Front wall of a mast guide, two a year. The guide is an upright box 1,560 mm tall, and its side plates' inner faces are 1,010 mm apart. Datum: the middle of the wall.

The wall must hold four side rollers, 160 mm across, that run on the mast's flanks 500 mm either way. They stand 690 mm up and down, on 42 mm studs, with 0.15 mm of play. Their line of contact lies 30 mm behind the wall's inner face. When the crane starts along the row, one roller takes 26 kN. Round each of these studs, a boss 90 mm across and 20 mm thick is welded to the wall's outer face.

Four more rollers, 160 mm across and 56 mm wide, sit against the side plates at 510 mm up and down. Their axes lie 75 mm outside the wall's inner face, so they reach in through it. Their 80 mm studs draw inward for removal. The side plates are notched at top and bottom, so this wall may pass them there.

The side rollers' studs lie at 500 + 80 + 0.15 = 580.15 mm, outside the side plates. So the wall grows four ears, 180 mm high, which pass through the notches and end 65 mm beyond each stud. Wall and ears are one plate, so no weld has to carry the roller force from ear to wall. The bosses' welds lie on the ear's outer face, which the bending compresses.

That force acts 40 mm from the plate's middle and bends the ear. Through the stud hole, 138 x 20 mm of section remains, and 26,000 x 40 / 9,200 + 26,000 / 2,760 gives 122 MPa. Hence 20 mm of S355.

The other rollers get gates in the edges. They are 130 mm high, as a roller fills 116 mm there, and 170 mm deep so that roller and stud can be drawn inward.

A window with eight corners, up to 760 mm wide and 1,260 mm high, saves weight. It narrows toward the gates and leaves at least 55 mm beside them. The plate is laser-cut, and the stud holes are reamed after welding.

The model, in CadQuery:

```python
"""Roller frame. Front wall of the guide: a shear panel whose four ears carry the side rollers.
The origin is the middle of the wall's inner face; y points up and z outward."""

import cadquery as cq

MAST_W = 1000
YOKE_H = 1560
YOKE_GAP = 5
ROLLER_FRAME_T = 20
YOKE_X = MAST_W / 2 + YOKE_GAP
ROLLER_D = 160
ROLLER_STUD = 42
ROLLER_PLAY = 0.15
ROLLER_Z = YOKE_H / 2 - 270
SIDE_ROLLER_X, SIDE_ROLLER_Z = (MAST_W + ROLLER_D) / 2 + ROLLER_PLAY, YOKE_H / 2 - 90
EAR_H, EAR_OUT, ROLLER_GATE = 180, 65, (170, 130)  # an ear ends EAR_OUT past its stud; a roller reaches its rail through a gate

SIDE_STUDS = [(s * SIDE_ROLLER_X, t * SIDE_ROLLER_Z) for s in (-1, 1) for t in (-1, 1)]


def yoke_wall(ear):
    """Front or back of the guide, between its sides, with a gate for each face roller; its ends reach out to ear."""
    deep, high = ROLLER_GATE
    ears = (
        cq.Workplane("XY")
        .pushPoints([(0, t * (YOKE_H - EAR_H) / 2) for t in (-1, 1)])
        .rect(2 * ear, EAR_H)
        .extrude(ROLLER_FRAME_T)
        .edges("|Z")
        .fillet(30)
    )
    gates = (
        cq.Workplane("XY")
        .pushPoints([(s * YOKE_X, t * ROLLER_Z) for s in (-1, 1) for t in (-1, 1)])
        .rect(2 * deep, high)
        .extrude(ROLLER_FRAME_T)
        .edges("|Z")
        .fillet(30)
    )
    return (
        cq.Workplane("XY")
        .rect(2 * YOKE_X, YOKE_H)
        .extrude(ROLLER_FRAME_T)
        .union(ears)
        .edges("|Z")
        .filter(lambda e: abs(e.Center().x) < YOKE_X + 1)  # where the ears leave the wall
        .fillet(6)
        .cut(gates)
    )


window_top = YOKE_H / 2 - 150
window = (
    cq.Workplane("XY")
    .polyline([
        (380, 250), (170, window_top), (-170, window_top), (-380, 250),
        (-380, -250), (-170, -window_top), (170, -window_top), (380, -250),
    ])
    .close()
    .extrude(ROLLER_FRAME_T)
    .edges("|Z")
    .filter(lambda e: abs(e.Center().y) < 300)
    .fillet(120)
    .edges("|Z")
    .filter(lambda e: abs(e.Center().y) > window_top - 1)
    .fillet(80)
)

frame = (
    yoke_wall(SIDE_ROLLER_X + EAR_OUT)
    .cut(window)
    .faces(">Z")
    .workplane(origin=(0, 0, 0))
    .pushPoints(SIDE_STUDS)
    .hole(ROLLER_STUD)
)

result = frame
```
